The arm holds a printer's head and hangs on a load cell, which must feel every upright force. z is from the build face, y backward from the plate's middle.

The head slides in from y -21 to 31. Its dovetail has 45° flanks from x ±26, z 62.5 to x ±33.5, z 70; its top is at z 90.7, its shank 41 wide. An M8 stud at y 0 presses it down with 900 N. Its rear end has a hole 9 wide, 11 deep, at z 77. A reversed head leads with its front, and must stop with that at y 21.

The cell, 40 wide, 38 high about z 73.5, begins at y 43 with M6 threads on 26 x 22; its rear mount at y 90. Peel is 300 N, the job 3 kg; a stalled lift pushes up with 1350 N. 300 a year.

Only the cell may carry the arm, so it lies inside, in a hollow 48 x 41 that leaves its sides free. The arm ends 1 mm short of the rear mount.

In the head's socket, 52 deep, only the 45° flanks bear; sides and roof keep 1 mm away, so stud and peel both pull the head into the vee. Together they press with 900 + 300 + 30 N, or 615 N down and 615 outward on each flank. The 5 mm side walls then see about 615 x 25 / (52 x 5² / 6) = 71 MPa, a quarter of what 6061-T6 bears.

A 12 mm bulkhead between socket and hollow takes the sunk M6 heads and a 6 mm pin. The pin, 10 out, enters the head's hole, but stops a reversed head.

A boss gives the stud 10.3 mm of thread, where the roof alone has 5.8. The arm is milled and anodised.

The part in OpenSCAD (millimetres):

```openscad
// Arm. It hangs on the load cell's free end alone, so that every upright force on the head passes through the cell.

$fn = 96;
eps = 0.01;

SIDES = [-1, 1];

// The corners of a rectangle a x b.
function four(a, b, at = [0, 0]) =
    [for (t = SIDES, s = SIDES) [at[0] + s * a / 2, at[1] + t * b / 2]];

CLEAR_6 = 6.6;
CBORE_6 = [11, 6.5];
PRESS = 0.02;  // a pressed pin's hole is reamed so much under
ARM_FRONT = -21;
ARM_POCKET = 31;
ARM_BACK = 89;
ARM_OUTSIDE = [[27.5, 49.5], [27.5, 56], [39.5, 68], [39.5, 86], [28, 97.5]];
ARM_INSIDE = [[23, 40], [23, 59.5], [34.5, 71], [34.5, 84], [26.8, 91.7]];
NOSE_BEVEL = 1;
KEY_Z = 77;
ARM_R = 5;
THROAT_R = 10;
SOCKET_R = 6.5;
KEEL_W = 2 * ARM_OUTSIDE[0][0];
KEEL_Y = 53;
BOSS_D = 26;
BOSS_TOP = 102;
FLANGE_Z0 = 42;
CELL_W = 40;
CELL_H = 38;
CELL_FRONT = 43;
CELL_Z = 73.5;
CELL_ROOM = [CELL_W + 8, CELL_H + 3, SOCKET_R];
CELL_SCREWS = four(26, 22, [0, CELL_Z]);

under = ARM_OUTSIDE[0][1];
top = ARM_OUTSIDE[4][1];

function both_halves(half) =
    concat(half, [for (i = [len(half) - 1 : -1 : 0]) [-half[i][0], half[i][1]]]);

function unit(v) = v / norm(v);

// The corner p between a and b, rounded with r and moved inwards by inset.
function corner(a, p, b, r, inset) =
    let (
        u = unit(a - p),
        v = unit(b - p),
        w = unit(u + v),
        h = acos(u * v) / 2,
        side = sign(cross(p - a, b - p)),
        c = p + w * r / sin(h),
        mid = atan2(-w[1], -w[0]),
        steps = $fn / 8
    )
    r == 0
        ? [p + w * side * inset / sin(h)]
        : [for (k = [0 : steps])
            let (t = mid + side * (90 - h) * (2 * k / steps - 1))
            c + (r - side * inset) * [cos(t), sin(t)]];

// A symmetric outline from its right half, with a radius for each corner.
function outline(half, radii, inset = 0) =
    let (p = both_halves(half), n = len(p))
    [for (i = [0 : n - 1])
        each corner(p[(i + n - 1) % n], p[i], p[(i + 1) % n],
                    radii[min(i, n - 1 - i)], inset)];

function arm_section(inset = 0) =
    outline(ARM_OUTSIDE, [0, THROAT_R, ARM_R, ARM_R, ARM_R], inset);

function on_y(y, places) = [for (p = places) [p[0], y, p[1]]];

// Extrudes a profile with the axes x and z from y0 to y1.
module along_y(y0, y1) {
    translate([0, y1, 0]) rotate([90, 0, 0]) linear_extrude(y1 - y0) children();
}

// A hole towards the back.
module drill(points, d, depth) {
    for (p = points)
        translate(p - [0, eps, 0]) rotate([-90, 0, 0])
            cylinder(d = d, h = depth + eps);
}

module counterbore(points, depth) {
    drill(points, CLEAR_6, depth);
    drill(points, CBORE_6[0], CBORE_6[1]);
}

// The outer body, with its front edges bevelled.
module body() {
    nose = arm_section(NOSE_BEVEL);
    full = arm_section();
    n = len(full);
    polyhedron(
        points = concat(
            on_y(ARM_FRONT, nose),
            on_y(ARM_FRONT + NOSE_BEVEL, full),
            on_y(ARM_BACK, full)
        ),
        faces = concat(
            [[for (i = [n - 1 : -1 : 0]) i]],
            [for (k = [0, n], i = [0 : n - 1])
                let (j = (i + 1) % n)
                each [[k + i, k + j, k + j + n], [k + i, k + j + n, k + i + n]]],
            [[for (i = [0 : n - 1]) 2 * n + i]]
        )
    );
}

// The hollow in which the load cell lies, free on all sides.
module cell_room(y0, y1) {
    along_y(y0, y1)
        translate([0, CELL_Z])
            offset(r = CELL_ROOM[2])
                square([CELL_ROOM[0] - 2 * CELL_ROOM[2],
                        CELL_ROOM[1] - 2 * CELL_ROOM[2]], center = true);
}

module arm() {
    difference() {
        union() {
            body();
            translate([-KEEL_W / 2, KEEL_Y, FLANGE_Z0])
                cube([KEEL_W, ARM_BACK - KEEL_Y, under - FLANGE_Z0 + eps]);
            translate([0, 0, top - eps])
                cylinder(d = BOSS_D, h = BOSS_TOP - top + eps);
        }
        // dovetail socket
        along_y(ARM_FRONT - eps, ARM_POCKET)
            polygon(outline(ARM_INSIDE, [0, 0, SOCKET_R, SOCKET_R, SOCKET_R]));
        cell_room(CELL_FRONT, ARM_BACK + eps);
        translate([0, 0, ARM_INSIDE[4][1] - eps])
            cylinder(d = 8, h = BOSS_TOP - ARM_INSIDE[4][1] + 2 * eps);
        counterbore(on_y(ARM_POCKET, CELL_SCREWS), CELL_FRONT - ARM_POCKET + eps);
        drill([[0, ARM_POCKET, KEY_Z]], 6 - PRESS, CELL_FRONT - ARM_POCKET + eps);
    }
}

arm();
```
